Four live spring leaves must move with a relay's armature but stay insulated from it; this part joins them. Measure from the pivot line and the middle plane.

- Armature: 1.2 mm thick, with 1.6 mm holes 5.6 mm down, 4.4 mm each side. Closed, it has 0.85 mm free behind it. It swings 2.7°.
- Yoke: supports the pivot line from 6.0 to 7.6 mm each side; the armature hangs there through this part.
- Leaves: 2.5 × 0.2 mm, 3.1 mm ahead, at ±2.2 and ±6.6 mm. Contacts are 20.1 mm down, with 11.4 mm of free leaf above them.
- Hand control: a 2 mm spring presses down with 8.3 N, 6.7 mm ahead and 7.7 mm down, at −2.4 mm.
- Indicator: forks from 8.0 mm outward, with upright 0.9 mm slots 2.7 mm ahead and 10.8 mm down, to be driven. Its arm, at +2.9 to +7.9 mm, stands 6.4 mm ahead and tips back to 5.2 mm ahead at 3.4 mm down.

Keep the 230 V leaves 2.5 mm through air from the armature and the return spring's hook, 2.2 mm up. V-0; 1,000,000 yearly.

The leaves must line up with each other and stay clear of the iron, so the part is moulded round all four at once. Glass-filled PBT insulates and keeps them from shifting. The block that grips them ends 8.7 mm below the pivot, which leaves the 11.4 mm free.

A wall 0.8 mm thick stands between leaves and armature. Lips reach under and over the armature, and a fence stands round the front and sides of the spring's hook, so air paths must go round them. Ribs 0.9 mm thick stand between the leaves, down to 15.4 mm below the pivot.

Two 1.5 mm studs pass through the armature and are hot staked. Their heads are 0.5 mm thick, inside the 0.85 mm available.

Hoods hang on the yoke. They touch it only along the pivot line and rise ahead of it, so that the swing stays free.

The wall's own edges run in the indicator's slots with 0.1 mm of play. The hand control presses on a tongue 2.6 mm wide and 1 mm thick: 8.3 × 1.2 / 0.43 = 23 MPa at its root.

CAD program (CadQuery, mm):

```python
"""Carrier, drawn with the armature open.

x points ahead and z up; the pivot line lies at x = 4.7, z = 34, and the middle plane at y = 0.
"""

from math import cos, radians, sin, tan
import cadquery as cq

PLAY = 0.1
SIDES = (-1, 1)
PITCH = 4.4
COLUMNS = [(i - 1.5) * PITCH for i in range(4)]
COIL_X = -7
COMMON_X = COIL_X + 6.35
NO_X = COMMON_X + 6.3
NC_X = NO_X + 4.1
BLADE_T = 0.5
RIB_T = 0.9
PIVOT_X, PIVOT_Z = 4.7, 34  # the yoke's upper front edge
ARMATURE_T = 1.2
SWING = 2.7  # at the contacts: 0.25 of NC preload, the gap of 0.4, and 0.3 of NO overtravel
SPRING_D = 2.9
CONTACT_H = 0.75
LEAF_W, LEAF_T = 2.5, 0.2
LEAF_X = NC_X - BLADE_T / 2 - 2 * CONTACT_H - LEAF_T  # rear face; leaves 0.4 open at the NO contact
CARRIER_W, FIN_T, FIN_Z, DRIVE_Z = 17.2, 0.8, 18.6, 22.4
FIN_X = LEAF_X - FIN_T
BLOCK_X, BLOCK_Z = 10.2, (25.3, 30.6)
HOOD_X, HOOD_Y, HOOD_Z = 4.6, 6.3, 35.5
STAKE_D, STAKE_HEAD, STAKE_Y, STAKE_Z = 1.5, (2.2, 0.5), 4.4, 28.4
LIP_X, FENCE_Z, CARRIER_RIB_X = 5.4, 38.6, 9.2  # lips and fence keep the leaves 2.7 from the iron; between leaves the ribs give 3.5 of creepage on the block, but only 1.9 is left past their lower ends
FLAG_W = 17.7
FORK_T = 0.85
WINDOW = (9.9, 5.4)
WINDOW_W = 5
BUTTON = (11.4, -2.4)
TONGUE_X, TONGUE_W, TONGUE_Z = 12.35, 2.6, 26.3


def mirrored(half):
    """The corners (u, v) of a symmetric outline, from its right half."""
    return half + [(-u, v) for u, v in reversed(half)]


def upright(x):
    """The YZ workplane at x."""
    return cq.Workplane("YZ", origin=(x, 0, 0))


def patch(x, u, v):
    """A rectangle at x between two limits each way."""
    (u0, u1), (v0, v1) = sorted(u), sorted(v)
    return upright(x).center((u0 + u1) / 2, (v0 + v1) / 2).rect(u1 - u0, v1 - v0)


def span(width, middle=0):
    return middle - width / 2, middle + width / 2


ARMATURE_HOLES = [(side * STAKE_Y, STAKE_Z - PIVOT_Z) for side in SIDES]
LEAF_EDGE = [(LEAF_W / 2, BLOCK_Z[0]), (LEAF_W / 2, STAKE_Z - 1), (LEAF_W / 2 - 0.2, STAKE_Z),
             (LEAF_W / 2, STAKE_Z + 1), (LEAF_W / 2, BLOCK_Z[1])]

low, top = BLOCK_Z
seat = cq.Plane(
    origin=(PIVOT_X, 0, PIVOT_Z),
    xDir=(0, 1, 0),
    normal=(cos(radians(SWING)), 0, sin(radians(SWING))),
)
head_d, head_t = STAKE_HEAD

# pads that lie on the armature
carrier = (
    upright(FIN_X)
    .pushPoints([(side * STAKE_Y, (low + top) / 2) for side in SIDES])
    .rect(head_d, top - low)
    .extrude(PIVOT_X - FIN_X)
    .edges("|X")
    .fillet(0.5)
    .cut(cq.Workplane(seat).rect(2 * CARRIER_W, 2 * CARRIER_W).extrude(ARMATURE_T, both=True))
)

# wall between iron and leaves; its shoulders drive the flag
neck = FLAG_W / 2 - FORK_T - 0.2
carrier = carrier.union(
    upright(FIN_X)
    .polyline(mirrored([(neck, FIN_Z), (neck, DRIVE_Z), (CARRIER_W / 2, DRIVE_Z), (CARRIER_W / 2, HOOD_Z)]))
    .close()
    .extrude(FIN_T)
)

# its lips reach under and over the armature
for z in FIN_Z, HOOD_Z - FIN_T:
    carrier = carrier.union(patch(FIN_X, span(2 * HOOD_Y), (z, z + FIN_T)).extrude(LIP_X - FIN_X))


def fence(y, x, bevel):
    outline = mirrored([(y, LIP_X), (y, x - bevel), (y - bevel, x)])
    return (
        cq.Workplane("XY", origin=(0, 0, FENCE_Z))
        .polyline([(v, -u) for u, v in outline])
        .close()
        .extrude(HOOD_Z - FIN_T - FENCE_Z)
    )


half = SPRING_D / 2 + 1.5 * PLAY  # fence round the spring's hook; the wires welded to the inner leaves pass its bevels
carrier = carrier.union(fence(half + FIN_T, LEAF_X, 1.1)).cut(fence(half, FIN_X, 0.6))

# block round the leaves
carrier = carrier.union(patch(LEAF_X, span(CARRIER_W), BLOCK_Z).extrude(BLOCK_X - LEAF_X))

# relief for the flag's arm
carrier = carrier.cut(patch(BLOCK_X, (WINDOW[1] - WINDOW_W / 2 - 0.4, CARRIER_W), BLOCK_Z).extrude(-0.5))

# creepage ribs between the leaves
for y in (-PITCH, 0, PITCH):
    carrier = carrier.union(patch(FIN_X, span(RIB_T, y), (FIN_Z, HOOD_Z)).extrude(CARRIER_RIB_X - FIN_X))

for side in SIDES:
    # Hoods hang the armature on the yoke's horns; they bear only on the line that it rocks about
    hood = (
        cq.Workplane("XZ", origin=(0, side * (CARRIER_W / 2 + HOOD_Y) / 2, 0))
        .polyline([(HOOD_X, PIVOT_Z), (PIVOT_X, PIVOT_Z), (FIN_X, PIVOT_Z + 1.5 * PLAY), (FIN_X, HOOD_Z), (HOOD_X, HOOD_Z)])
        .close()
        .extrude((CARRIER_W / 2 - HOOD_Y) / 2, both=True)
    )
    # their cheeks
    cheek = (
        cq.Workplane("XZ", origin=(0, side * (CARRIER_W - FIN_T) / 2, 0))
        .polyline([(HOOD_X, top + 0.4), (FIN_X, top - 2), (FIN_X, HOOD_Z), (HOOD_X, HOOD_Z)])
        .close()
        .extrude(FIN_T / 2, both=True)
    )
    carrier = carrier.union(hood).union(cheek)

# tongue under the test button
carrier = carrier.union(patch(BLOCK_X, span(TONGUE_W, BUTTON[1]), (low, TONGUE_Z)).extrude(TONGUE_X - BLOCK_X))

# studs through the armature, with staked heads
rear = PIVOT_X + (PIVOT_Z - STAKE_Z) * tan(radians(SWING))
studs = (
    upright(FIN_X)
    .pushPoints([(side * STAKE_Y, STAKE_Z) for side in SIDES])
    .circle(STAKE_D / 2)
    .extrude(rear - FIN_X - head_t * 0.5)
)
heads = cq.Workplane(seat).pushPoints(ARMATURE_HOLES).circle(head_d / 2).extrude(-head_t)
carrier = carrier.union(studs).union(heads)

# slots for the leaves, waisted at the studs' height
leaf = (
    upright(LEAF_X)
    .polyline(mirrored(LEAF_EDGE))
    .close()
    .extrude(LEAF_T)
    .edges("|X")
    .filter(lambda e: abs(e.Center().z - STAKE_Z) < 0.01)
    .fillet(0.3)
)
for y in COLUMNS:
    carrier = carrier.cut(leaf.translate((0, y, 0)))

result = carrier
```
